- Where it works: on the input shaft of a strain-wave reducer that tilts a robot's wrist, under a side cover.
- The shaft's shoulder is z = 0, outward positive. From there the shaft is 12 mm long and 11 across, with a 4 mm key (top 7.0 from the axis) and an M4 thread in its end.
- The reducer's case, 72 across, ends at z = -1.
- The cover's inside is at z = 18.8. A clamping disc 1.5 thick and a screw head 2.2 high must also fit under it.
- HTD 5M belt, 9 wide, centred at z = 7. The motor's pulley has 20 teeth; ratio 1:1.
- The endless belt is pushed on sideways after the pulley is mounted. The disc, 36 across, then guides its outer edge.
- 1.9 N m peak, 5000 rpm, both directions.
- Yearly need: 500.

Height decides this part. Of the 18.8 mm under the cover, disc and screw head take 3.7, and the belt must run only 7 mm from the shoulder. There is no room for a hub, so the key and bore sit inside the toothed part.

With 20 teeth the tips are 30.7 mm across. The groove bottoms are 13.1 mm from the axis and the keyway reaches 7.3, so almost 6 mm of metal stays over the key. The peak belt pull is 1.9 N m / 15.9 mm = 120 N, which 6061-T6 carries easily.

A 1.5 mm flange, 36.7 across, lies against the shoulder and clears the reducer's case by 1 mm. The teeth are 11 mm wide and open outward for the belt. The total is 12.5 mm, 0.5 longer than the shaft, so that the disc clamps the pulley. With the disc and screw on, 2.6 mm remains to the cover. The body is turned; the grooves are milled and the keyway cut through. Sharp tooth tips would cut into the roots of the belt's teeth, which are rounded to about 0.4 mm. So both edges of every groove are rounded to 0.4 mm, in the same milling.

The part in build123d (millimetres):

```python
"""J5 input pulley."""

import functools
import math
from typing import NamedTuple
from build123d import *

LEAD_IN = 0.5  # chamfer of bores and spigots
DRILL_POINT = 140
PITCH = {3: 0.5, 4: 0.7, 5: 0.8, 6: 1, 8: 1.25, 10: 1.5, 12: 1.75}  # ISO 261 coarse


def up(z, x=0, y=0):
    return Plane((x, y, z), (1, 0, 0), (0, 0, 1))


def left(y, x=0, z=0):
    return Plane((x, y, z), (1, 0, 0), (0, 1, 0))


def polar(radius, angle, x=0, y=0):
    return x + radius * math.cos(math.radians(angle)), y + radius * math.sin(math.radians(angle))


def bolt_circle(circle, count, start=0):
    return [polar(circle / 2, start + 360 * k / count) for k in range(count)]


class Holes(NamedTuple):
    """A pattern of holes. The plane's z points out of the metal; a seat is sunk down to the plane from `above`."""
    plane: Plane
    spots: list
    d: float
    depth: float
    kind: str = "through"  # or blind, tapped, tapped through, reamed, reamed through
    seat: float = 0
    above: float = 0
    fine: float = 0  # pitch, where it isn't the coarse one
    angle: float = DRILL_POINT

    @property
    def pitch(self):
        return self.fine or PITCH[self.d]

    @property
    def drill(self):
        return round(self.d - (self.pitch - 0.01 if "tapped" in self.kind else 0.2 * ("reamed" in self.kind)), 1)

    @property
    def drilled(self):
        return self.depth + (2.5 * self.pitch if self.kind == "tapped" else 1.5 * (self.kind == "reamed"))

    @property
    def point(self):
        return self.drill / 2 / math.tan(math.radians(self.angle / 2))

    def places(self, lift=0):
        return [self.plane.location * Pos(x, y, lift) for x, y in self.spots]


class Servo(NamedTuple):
    """AC servo motor with brake and absolute encoder. Flange on z = 0, shaft up, plugs toward +y."""
    side: float
    length: float
    flange: float
    circle: float
    screw: int
    pilot: float
    pilot_height: float
    shaft: float
    shaft_length: float
    key: float
    end_screw: int
    plug: float

    @property
    def spots(self):
        return bolt_circle(self.circle, 4, 45)

    @property
    def shoulder(self):
        return 4.5 if self.shaft > 11 else 3.5

    @property
    def seams(self):
        """z of the flange's back, and of the ends of stator, brake and encoder."""
        return -self.flange, -round(0.6 * self.length), -round(0.84 * self.length), -self.length

    @property
    def plugs(self):
        """Where the power plug and the encoder plug stand; their cables leave toward the flange."""
        return [left(self.side / 2, way * round(0.75 * self.plug), -round(share * self.length)).location for way, share in ((1, 0.5), (-1, 0.92))]

    @property
    def outlet(self):
        return (0, -35, 22) if self.plug > 11 else (0, -12, 6)

    def end_thread(self, plane=Plane.XY):
        return Holes(plane.offset(self.shaft_length), [(0, 0)], self.end_screw, 3 * self.end_screw, "tapped")


SERVO_60 = Servo(60, 116, 7, 70, 4, 50, 3, 11, 25, 4, 4, 11)  # J4, J5: 200 W, 0.64 N m
KEYWAY = {6: 2.8, 4: 1.8, 2: 1.0}  # DIN 6885: depth in the hub, by width
J5_SHAFT = SERVO_60._replace(shaft_length=15.5)
BELT_PITCH = 5
BELT_LAND = 0.57
GROOVE = 3.2
GROOVE_DEPTH = 2.2
TIP_ROUND = 0.4  # on both edges of each groove, to suit the rounded roots of the belt's teeth
WRIST_TEETH = 20
PULLEY_LENGTH, PULLEY_FACE, PULLEY_FLANGE = 22, 11, 1.5
SHORT_PULLEY_LENGTH = PULLEY_FACE + PULLEY_FLANGE  # on the J5 unit: it has no hub


def pulley_radius(teeth):
    return teeth * BELT_PITCH / (2 * math.pi) - BELT_LAND


def pulley_profile(teeth, bore, length=PULLEY_LENGTH):
    tip, teeth_z, flange_z = pulley_radius(teeth), length - PULLEY_FACE, length - SHORT_PULLEY_LENGTH
    hub = [(bore / 2 + 5, 0, -LEAD_IN), (bore / 2 + 5, flange_z)] if flange_z else []
    return [(bore / 2, 0, -LEAD_IN), *hub, (tip + 3, flange_z), (tip + 3, teeth_z), (tip, teeth_z), (tip, length), (bore / 2, length)]


def broken(points):
    """Corners (x, y, -c) become chamfers of c; the rest stay."""
    out = []
    for k, p in enumerate(points):
        if len(p) > 2 and p[2] < 0:
            for q in (points[k - 1], points[(k + 1) % len(points)]):
                f = -p[2] / math.dist(p[:2], q[:2])
                out.append((p[0] + f * (q[0] - p[0]), p[1] + f * (q[1] - p[1])))
        else:
            out.append(p)
    return out


def outline(points, plane=Plane.XY):
    """A face through corners (x, y), (x, y, radius) or (x, y, -chamfer)."""
    points = broken(points)
    with BuildSketch(mode=Mode.PRIVATE) as sketch:
        Polygon(*[p[:2] for p in points], align=None)
        for x, y, radius in (p for p in points if len(p) > 2):
            fillet(sketch.vertices().sort_by_distance((x, y, 0))[0], radius)
    return plane * sketch.face()


def turn(points, plane=Plane.XY, mode=Mode.ADD):
    """Revolves a half section of (radius, z) about the plane's z."""
    revolve(outline(points, Plane(plane.origin, plane.x_dir, -plane.y_dir)), Axis(plane.origin, plane.z_dir), mode=mode)


def keyway(shaft, key, length, start=0):
    with BuildSketch(up(start), mode=Mode.PRIVATE) as slot:
        Rectangle(shaft / 2 + KEYWAY[key], key, align=(Align.MIN, Align.CENTER))
    extrude(slot.sketch, length, mode=Mode.SUBTRACT)


def belt_grooves(teeth, top):
    with BuildSketch(up(top), mode=Mode.PRIVATE) as grooves:
        with PolarLocations(pulley_radius(teeth), teeth):
            SlotOverall(2 * GROOVE_DEPTH, GROOVE)
    extrude(grooves.sketch, -PULLEY_FACE, mode=Mode.SUBTRACT)


@functools.cache
def pulley(teeth, servo, length=PULLEY_LENGTH):
    with BuildPart() as wheel:
        turn(pulley_profile(teeth, servo.shaft, length))
        belt_grooves(teeth, length)
        upright = wheel.edges().filter_by(Axis.Z)
        fillet([edge for edge in upright if abs(math.hypot((edge @ 0.5).X, (edge @ 0.5).Y) - pulley_radius(teeth)) < 0.01], TIP_ROUND)
        keyway(servo.shaft, servo.key, length)
    return wheel.part


def lift(frame, z):
    return frame * Pos(0, 0, z)


result = pulley(WRIST_TEETH, J5_SHAFT, SHORT_PULLEY_LENGTH)
```
